A robot's ankle pitches 40 degrees and rolls 20 degrees each way about two axes that meet in one point, and this part sits at that point. Take it as datum. The shin's two prongs have inner faces 27 mm to the left and right, and carry short journals for sealed full-complement ball bearings of 12 x 24 x 6 mm, 2.3 kN static, on the pitch axis. The journals' shoulders, which the inner rings meet, stand 0.6 mm inside the prongs' faces. The foot's lugs have inner faces 17 mm ahead and 24 mm behind. Between them runs a 10 mm hardened pin, on which wrapped flanged bushes of 12 mm outside diameter, 12 mm long with 18 x 1 mm flanges, must turn. The foot's floor lies 33 mm below. When the robot pushes off on its toes, 3.3 kN press down through the crossing. The yearly need is 100.

Two axes in one point mean bores on two crossing lines, so the cross is a single block of 7075, milled and anodised.

Across the foot runs a cylinder 30 mm in diameter and 52.8 mm long. Each end takes a 24 mm bearing and leaves a 3 mm wall round it. Behind the bearing a 21 mm bore leaves a 1.5 mm shoulder for the outer ring and keeps clear of the inner one. With 1.65 kN on each bearing the tube bends at only about 9 MPa; the bearings set its size, not its strength.

Along the foot runs a bar of 22 x 20 mm, bored 12 mm right through for both bushes. Its ends stop 1.2 mm short of the lugs: 1 mm for the flange and 0.2 mm of play. The front bush is nearer the crossing and takes the larger share, 2.1 kN, or 17 MPa on its 10 x 12 mm.

A wrapped bush has a bend of about 1 mm under its flange. On a plain edge the flange would stand off by about 1 mm, and on a lead-in of 0.5 mm by about 0.5 mm, more than the 0.2 mm of play. So both mouths of the 12 mm bore have a chamfer of 1.2 mm x 45 degrees, which clears the bend. The flanges seat on the ring that is left, from 14.4 to 18 mm in diameter.

The part in CadQuery (millimetres):

```python
"""Ankle cross."""

import cadquery as cq

PRESS = 0.02
LEAD = 0.5  # lead-in chamfer
BALL_BEARINGS = {"6800": (10, 19, 5), "6803": (17, 26, 5), "6804": (20, 32, 7), "6901": (12, 24, 6)}

BUSH = (10, 12, 12, 18, 1)
BUSH_LEAD = 1.2  # chamfer that clears the bend under a wrapped bush's flange
PIVOT_PLAY = 0.2  # in front of each flange
CROSS_GAP = BUSH[4] + PIVOT_PLAY
PRONG = (27, 33)
REAR_LUG = (-47, -24)
FRONT_LUG = (17, 29)

half, (_, outside, width) = PRONG[0] - 0.6, BALL_BEARINGS["6901"]
back, front = REAR_LUG[1] + CROSS_GAP, FRONT_LUG[0] - CROSS_GAP

barrel = cq.Workplane("XZ").circle(15).extrude(half, both=True)
hub = (
    cq.Workplane("XZ")
    .circle(15)
    .extrude(11, both=True)
    .union(cq.Workplane("XY").box(front - back, 22, 20).translate(((back + front) / 2, 0, 0)))
    .edges("|Y")
    .edges(cq.selectors.BoxSelector((-12, -12, -11), (12, 12, 11)))
    .fillet(3.2)
)
cross = barrel.union(hub)

# the bush bore, chamfered at both mouths
cross = (
    cross.cut(cq.Workplane("YZ", origin=(back, 0, 0)).circle(BUSH[1] / 2).extrude(front - back))
    .faces("<X or >X")
    .edges("%CIRCLE")
    .chamfer(BUSH_LEAD)
)

# a flat-bottomed bearing seat with a lead-in, and a relief behind it, at each end
seat = (outside - PRESS) / 2
relief = (outside - 3) / 2
pocket = (
    cq.Workplane("XY")
    .polyline(
        [
            (0, half),
            (seat + LEAD, half),
            (seat, half - LEAD),
            (seat, half - width),
            (relief, half - width),
            (relief, half - width - 8),
            (0, half - width - 8),
        ]
    )
    .close()
    .revolve(360, (0, 0), (0, 1))
)
cross = cross.cut(pocket).cut(pocket.mirror("XZ"))

result = cross
```
